Under a delivery drone, this piece carries a release gear and keeps a 200 x 154 x 115 mm carton centred, also while hooks drag on it as they open. From the carton's top centre (x across its 200 mm, z up), hangers bolt on at y ±79 by M3 screws at x ±68.8 and ±78.8, z 17.5, and end stops at x ±6 on the same line; two claws turn on 5 mm pins along y at x ±99, z 15, their 12 x 10 mm bars run between the pins, and their bands, at y ±49 to ±69, hang down to z -78 with inner faces at x ±105; hooks on their outer faces, from x ±109, run on down and in under the carton. A servo bracket stands at z 7.5 on M3 screws at (-28.1, -41.4) and (7.9, -41.4). The loaded carton weighs 28 N, landings reach 3 g, and 100 pieces are needed a year.

Pins, hangers, servo and guides must keep their places to each other, so I make them one folded sheet of 2.5 mm 5052, which bends to a radius of its own thickness.

The floor lies 5 mm above the carton. Two flanges, 18 mm high, stand up at its ends and take hangers, stops and pins. The 5 mm pin holes are reamed in line after bending, so folding errors do not tilt the claws.

Four guides, 20 mm wide, hang just inside the claws' bands. Their inner faces are 2 mm from the carton. When the hooks swing out, the guides hold it back. They reach 111 mm down its 115 mm side, and their last 15 mm flares out by 14 degrees to lead the carton in, as drawn 0.9 mm clear of the hooks. The bands hang only 0.5 mm outside the guides, and a fold one degree out moves a guide by 1.4 mm at the bands' lower ends, 83 mm below the fold, so a shutting claw may have to push it back by 0.9 mm. A guide yields there at 3 x 70,000 x 26 / 83³ = 9.5 N/mm, so this takes 9 N on each. Through levers and crank, all four ask at most 0.1 N m of the servo, which shuts with 0.7, so the claws still shut. Folded one degree inward, a guide still clears the carton by 0.2 mm.

Between the flanges the floor is cut back to x ±97 for the guides' bends. Three windows lighten it. The bracket's holes are countersunk from below, so no screw head meets the carton.

CAD program (build123d, mm):

```python
"""Carrier tray. Two flanges stand up for hangers and pivots. Four guides hang down: they centre the carton and strip it off the opening hooks.
Origin in the middle of the floor's underside, 5 mm above the carton's top; z up."""

import math
from build123d import *

M3_CLEAR = 3.4
BELLY_Z = 305
SKID_X = 188
LEG_Y = 68
LEG_SPLAY = 16
SLEEVE_D = 30
SKID_Z = SLEEVE_D / 2
LEG_TOP_X = SKID_X - (BELLY_Z - SKID_Z) * math.tan(math.radians(LEG_SPLAY))
SOCKET_W = 22
HANGER_X = -31
HANGER_PITCH = 10
PARCEL, PARCEL_Z, HEADROOM = (200, 154, 115), 131, 5  # on the ground the carton slides in 13 under the hooks
TRAY_T = 2.5
TRAY_Z, FLANGE_Z, TRAY_TOP = PARCEL_Z + PARCEL[2] + HEADROOM, 263.5, 269
TRAY_X, TRAY_Y = 105, LEG_Y + SOCKET_W / 2
TRAY_EDGE, TRAY_RELIEF = 97, 72  # between the flanges the floor is cut back for the guides' bends
TRAY_WINDOWS = [(-63, 0, 50, 92, 8), (63, 0, 50, 92, 8), (0, 22, 60, 80, 8)]  # x, y, length, width, corner
GUIDE_X, GUIDE_KNEE, GUIDE_FLARE = PARCEL[0] / 2 + 2, 150, (15, 14)  # fixed, behind the bands; length and angle of the lead-in
PIVOT_X, PIVOT_Z = 99, 261  # the claws swing out about these pins
PIN_D = 5
PIN_GRIP = 4
LEVER_T = 8
BAND_Y, BAND_W, BAND_CORNER = 59, 20, 3  # the guides share the place and width of the claws' bands
STOP_PITCH = 12
LINK_T = 3
CRANK_COLLAR = (7, 2.1)
CRANK_PLAY = 0.4
M3_SINK = 6.72
SERVO = (40.4, 20, 36.7)
SERVO_AXIS = 10.1
SERVO_HORN_TOP = 16.6
SERVO_X = SERVO_AXIS - SERVO[0] / 2  # middle of the case
LINK_Y = -(LEVER_T + PIN_GRIP + LINK_T) / 2  # front face of the links
SERVO_Y = LINK_Y - CRANK_PLAY / 2 - CRANK_COLLAR[1] - SERVO_HORN_TOP  # where the ears seat
BRACKET_SCREW = 15
BRACKET_PITCH = 36
CUT = Mode.SUBTRACT
SIDES = [Rot(0, 0, 0), Rot(0, 0, 180)]
FLIP = Rot(180, 0, 0)
FLANGE_SCREWS = [way * x for x in (STOP_PITCH / 2, LEG_TOP_X + HANGER_X - HANGER_PITCH / 2, LEG_TOP_X + HANGER_X + HANGER_PITCH / 2) for way in (1, -1)]
BRACKET_SCREWS = [(SERVO_X + x * BRACKET_PITCH / 2, SERVO_Y - BRACKET_SCREW) for x in (-1, 1)]


def strip(points, t, radius=None):
    """The edge view of a bent sheet: points along its middle; the inside radius is one thickness unless given."""
    with BuildSketch() as edge_view:
        with BuildLine():
            FilletPolyline(*points, radius=(radius or t) + t / 2)
        trace(line_width=t)
    return edge_view.sketch


def guide_line():
    """The middle of a guide's sheet, seen from -y."""
    x, knee = GUIDE_X + TRAY_T / 2, GUIDE_KNEE - TRAY_Z
    tip = Vector(x, knee) + Vector(0, -GUIDE_FLARE[0]).rotate(Axis.Z, GUIDE_FLARE[1])
    return [(TRAY_EDGE, TRAY_T / 2), (x, TRAY_T / 2), (x, knee), (tip.X, tip.Y)]


t, y, top = TRAY_T, TRAY_Y - TRAY_T / 2, TRAY_TOP - TRAY_Z
edge_view, guide_view = strip([(-y, top), (-y, t / 2), (y, t / 2), (y, top)], t), strip(guide_line(), t)
with BuildPart() as guide:
    extrude(Plane.XZ * guide_view, BAND_W / 2, both=True)
    fillet(guide.faces().sort_by(Axis.Z)[0].edges().sort_by(SortBy.LENGTH)[:2], BAND_CORNER)
with BuildPart() as tray:
    extrude(Plane.YZ * edge_view, TRAY_X, both=True)
    with PolarLocations(TRAY_EDGE, 2):
        Box(TRAY_X, 2 * TRAY_RELIEF, t, align=(Align.MIN, Align.CENTER, Align.MIN), mode=CUT)
    with Locations(*[side * Pos(0, y) for side in SIDES for y in (-BAND_Y, BAND_Y)]):
        add(guide.part)
    with BuildSketch():
        for x, y, *size in TRAY_WINDOWS:
            with Locations((x, y)):
                RectangleRounded(*size)
    extrude(amount=t, mode=CUT)
    with Locations(*[Pos(spot) * FLIP for spot in BRACKET_SCREWS]):
        CounterSinkHole(M3_CLEAR / 2, M3_SINK / 2, t, 90)
    with BuildSketch(Plane.XZ):
        with Locations(*[(x, FLANGE_Z - TRAY_Z) for x in FLANGE_SCREWS]):
            Circle(M3_CLEAR / 2)
        with Locations(*[(x, PIVOT_Z - TRAY_Z) for x in (-PIVOT_X, PIVOT_X)]):
            Circle(PIN_D / 2)
    extrude(amount=TRAY_Y, both=True, mode=CUT)

result = tray.part
```
